On a patrol robot, a push rod tilts an extinguisher pod by a steel lever, and this part joins the two. The lever is 4.76 mm thick with a reamed 8 mm hole. Against its outer face lies the rod's eye, 11.6 mm wide with an 8 mm bore, which must swing freely but not come off. The rod pushes and pulls with up to 500 N. On the lever's inner side a fixed bracket leaves 11.8 mm of room. It is used outdoors, the rod must be removable for service, and 120 are needed a year.

The rod pulls on one side of the lever only, so the pin is a short cantilever. With the eye's middle 6 mm from the lever, 500 N give 3 N m. On a 7.96 mm journal that is 61 MPa, light work for 42CrMo4, which also resists wear in the eye.

It is turned from bar. A head 14 mm across and 2.5 mm thick bears on the lever's inner face and stays well clear of the bracket. The journal's 0.04 mm of play in the reamed hole leaves room for retaining compound.

The journal is 16.76 mm long: the lever plus 12 mm for an eye of 11.6. There it steps down to an M6 thread, 10 mm long. Washer and lock nut tighten against this shoulder and not against the eye, which keeps 0.4 mm of play and turns freely.

The model, in build123d:

```python
"""Lever pin."""

import math
from build123d import *

T5 = 4.76
EYE_W = 12


def chamfered(points):
    """An outline in which a corner (a, b, c) is chamfered by c."""
    out = []
    for before, (a, b, *c), after in zip([points[-1], *points], points, [*points[1:], points[0]]):
        for p in (before, after) if c else ():
            run = math.hypot(p[0] - a, p[1] - b)
            out.append((a + (p[0] - a) * c[0] / run, b + (p[1] - b) * c[0] / run))
        out += [] if c else [(a, b)]
    return out


def lathe_section(profile):
    """The half section of a round piece from its corners (radius, z[, chamfer])."""
    return Face(Wire.make_polygon([(r, 0, z) for r, z in chamfered(profile)]))


def threaded_end(d, pitch, shoulder, tip):
    """The corners of a threaded end with its relief, from the shoulder to the axis at the tip."""
    way, core = math.copysign(1, tip - shoulder), d / 2 - 0.75 * pitch
    return [(core, shoulder), (core, shoulder + way * 2 * pitch), (d / 2, shoulder + way * 2 * pitch), (d / 2, tip, 0.75 * pitch), (0, tip)]


ROD_THREAD = 10
LEVER_END = T5 + EYE_W
LEVER_PIN = [(0, -2.5), (7, -2.5, 0.5), (7, 0, 0.3), (3.98, 0), (3.98, LEVER_END, 0.3), *threaded_end(6, 1, LEVER_END, LEVER_END + ROD_THREAD)]

with BuildPart() as pin:
    revolve(lathe_section(LEVER_PIN), Axis.Z)

result = pin.part
```
